- A ring in the face of a robot tool plate. The robot's locking balls pull on it, and two tapered pins align and turn the plate through it.
- Heights run down from the plate's coupling face; 0° is right.
- It lies in an aluminium seat, 59 mm H7 and 7.1 mm deep, and must stay just under the coupling face. The chamber below the seat is 42.5 mm wide.
- A collar made for a 37 mm bore passes through. Its balls spread to 41 mm and bear on a 45° cone that starts at 37 mm, 1.9 mm down.
- Pins: 4.5 mm holes, radius 24.5 mm, at 5° and 180°.
- From below, same radius: M4 screws at 60, 150, 240 and 330°, reaching 6.1 mm above the seat; a 4 mm m6 dowel at 270°, equally high.
- 2,314 N of pull, 56.5 Nm of tilt, 78 Nm of twist, hundreds of couplings a day.
- −29 to 66 °C, coolant splashes.
- Yearly need: 1,000.

Balls press on small spots over and over, in the wet, so the ring needs a steel that hardens right through and resists rust: 440C at 58 HRC. It is turned, drilled and tapped soft, then hardened, and ground on rim, faces, cone and pin holes.

At 7 mm high it lies 0.1 mm under the coupling face. The outside is 58.96 mm: at −29 °C the aluminium seat closes on it by 0.038 mm, so 0.04 mm of play keeps it free.

The 37 mm lip is 1.8 mm high. Below it the cone opens to 41.5 mm, just past the balls. Even at its inner edge, 1.3 mm high after a 0.5 mm lead-in, the lip is stout: 2,314/(π × 37 × 1.3) = 15 MPa of mean shear.

The M4 holes are tapped right through, so the screws get their full 6.1 mm in steel. The dowel hole is 4.03 mm, a slip fit, so the ring lifts off for replacement. The pin holes have a small countersink to guide the pins.

The part in OpenSCAD (millimetres):

```openscad
// Race. z = 0 is its underside, on the seat 7.1 mm below the coupling face, and z runs up.

$fn = 96;

M4 = 4;
RACE_D = 59;
RACE_H = 7;
RACE_EDGE = 0.2;
RACE_PLAY = 0.04;
LIP_D = 37;
LIP_H = 1.8;
LEAD_IN = 0.5;
RELIEF_D = 41.5;
CONE_H = (RELIEF_D - LIP_D) / 2;  // the locking balls bear on this cone, ground to height within 0.02 over a gauge ball
HOLE_R = 24.5;
SCREW_ANGLES = [60, 150, 240, 330];
ALIGN_ANGLES = [5, 180];  // not quite opposite, so the robot's pins fit one way only
DOWEL_ANGLE = 270;
ALIGN_D = 4.5;
ALIGN_SINK = 5;
DOWEL_SLIP = 4.03;

eps = 0.01;
rim = (RACE_D - RACE_PLAY) / 2;

module polar(r, angles) {
    for (a = angles)
        translate([r * cos(a), r * sin(a), 0])
            children();
}

module hole(d) {
    translate([0, 0, -eps])
        cylinder(h = RACE_H + 2 * eps, d = d);
}

module countersunk_hole(d, sink) {
    hole(d);
    // 90 degree countersink
    translate([0, 0, RACE_H - sink / 2])
        cylinder(h = sink / 2 + eps, r1 = 0, r2 = sink / 2 + eps);
}

module race() {
    difference() {
        rotate_extrude($fn = 360)
            polygon([
                [RELIEF_D / 2, 0],
                [rim - LEAD_IN, 0],
                [rim, LEAD_IN],
                [rim, RACE_H - RACE_EDGE],
                [rim - RACE_EDGE, RACE_H],
                [LIP_D / 2 + LEAD_IN, RACE_H],
                [LIP_D / 2, RACE_H - LEAD_IN],
                [LIP_D / 2, RACE_H - LIP_H],
                [RELIEF_D / 2, RACE_H - LIP_H - CONE_H]
            ]);
        polar(HOLE_R, SCREW_ANGLES)
            hole(M4);
        polar(HOLE_R, [DOWEL_ANGLE])
            hole(DOWEL_SLIP);
        polar(HOLE_R, ALIGN_ANGLES)
            countersunk_hole(ALIGN_D, ALIGN_SINK);
    }
}

race();
```
